A small gearmotor stands beside a robot's thigh plate and turns a screw through a coupling. This part holds the motor. Eighty are needed a year.

- Datum: the motor's axis, at its mounting face.
- Motor: 22 mm across, with a 12 mm pilot 1.5 mm high and four M2 threads on an 18 mm circle. Rated torque 0.3 N m, peak 0.42.
- Thigh plate: 6.35 mm aluminium, its face 25.8 mm from the axis.
- A 7.9 mm rod slides parallel to the motor, 15.5 mm from its axis toward the plate, and passes the mounting face.
- On the shaft's side, a 10 mm coupling turns on the axis. The foot of a bearing block begins against the plate, 17 mm from the mounting face.
- A second motor is held in the same way, directly opposite on the plate's other face.

A shelf square to a wall is what an angle section already is. This bracket is sawn from 38.1 × 3.175 mm aluminium angle and milled. Its shelf needs 25.8 mm to the motor's axis and 11.5 beyond, 37.3 in all, so the stock size fits.

The leg points away from the motor, beside the coupling. The motor therefore stands on the angle's flat outside, clear of the root's radius. The leg is 16.5 mm long, which leaves 0.5 mm to the bearing block's foot.

The shelf has a 12 mm hole for the motor's pilot, which centres it, and four holes for its screws. A 9.5 mm hole lets the sliding rod pass with 0.8 mm all round.

Two M3 screws hold the leg to the plate. They stand 16 mm apart across it, so the peak torque puts only 26 N on each. Their heights differ, so that the opposite bracket's screws, turned about, meet fresh metal.

The part in FreeCAD (millimetres):

```python
"""Hip motor bracket."""

import FreeCAD as App
import Part
from FreeCAD import Vector
from math import cos, radians, sin

X = Vector(1, 0, 0)
Z = Vector(0, 0, 1)
lead_in = 0.3
clear = {2: 2.4, 2.5: 2.9, 3: 3.4, 4: 4.5}
plate_t = 6.35
face_x = plate_t / 2
pilot_d = 12
motor_screw_r = 9
rod_pass = 9.5
hip_screw = (29, -25)
hip_rod = (13.5, -25)
hip_reach = hip_screw[0] - hip_rod[0]
angle_t = 3.175
shelf_r = 11.5
hanging_leg = 16.5
hanging_screws = [(-8, -8.2), (8, -13)]


def ring(r, count, start=0):
    return [(r * cos(radians(start + 360 * k / count)), r * sin(radians(start + 360 * k / count))) for k in range(count)]


def holes(shape, mouths, out, d, depth, mouth_d=0):
    """Holes from mouths on a face that looks toward out; mouth_d is that of a 90 degree countersink or lead-in."""
    for p in mouths:
        shape = shape.cut(Part.makeCylinder(d / 2, depth, p, -out))
        if mouth_d:
            shape = shape.cut(Part.makeCone(mouth_d / 2, d / 2, (mouth_d - d) / 2, p, -out))
    return shape


def seats(shape, mouths, out, d, depth):
    """Reamed holes with a lead-in."""
    return holes(shape, mouths, out, d, depth, d + 2 * lead_in)


motor_screws = ring(motor_screw_r, 4, 45)


def motor_shelf(wall_x):
    """The shelf of a motor bracket; the motor stands on z = 0."""
    start = Vector(0, -shelf_r, 0)
    end = Vector(0, shelf_r, 0)
    nose = Part.Arc(start, Vector(shelf_r, 0, 0), end).toShape()
    sides = Part.makePolygon([end, Vector(wall_x, shelf_r, 0), Vector(wall_x, -shelf_r, 0), start])
    return Part.Face(Part.Wire([nose] + sides.Edges))


wall_x = face_x - hip_screw[0]
rod_x = -hip_reach

part = motor_shelf(wall_x).extrude(Vector(0, 0, -angle_t))
leg = Part.makeBox(angle_t, 2 * shelf_r, hanging_leg, Vector(wall_x, -shelf_r, -hanging_leg))
part = part.fuse(leg).removeSplitter()
part = seats(part, [Vector(0, 0, 0)], Z, pilot_d, angle_t)
part = holes(part, [Vector(x, y, 0) for x, y in motor_screws], Z, clear[2], angle_t)
part = holes(part, [Vector(wall_x, y, z) for y, z in hanging_screws], -X, clear[3], angle_t)
part = holes(part, [Vector(rod_x, 0, 0)], Z, rod_pass, angle_t)

result = part
Part.show(result)
```
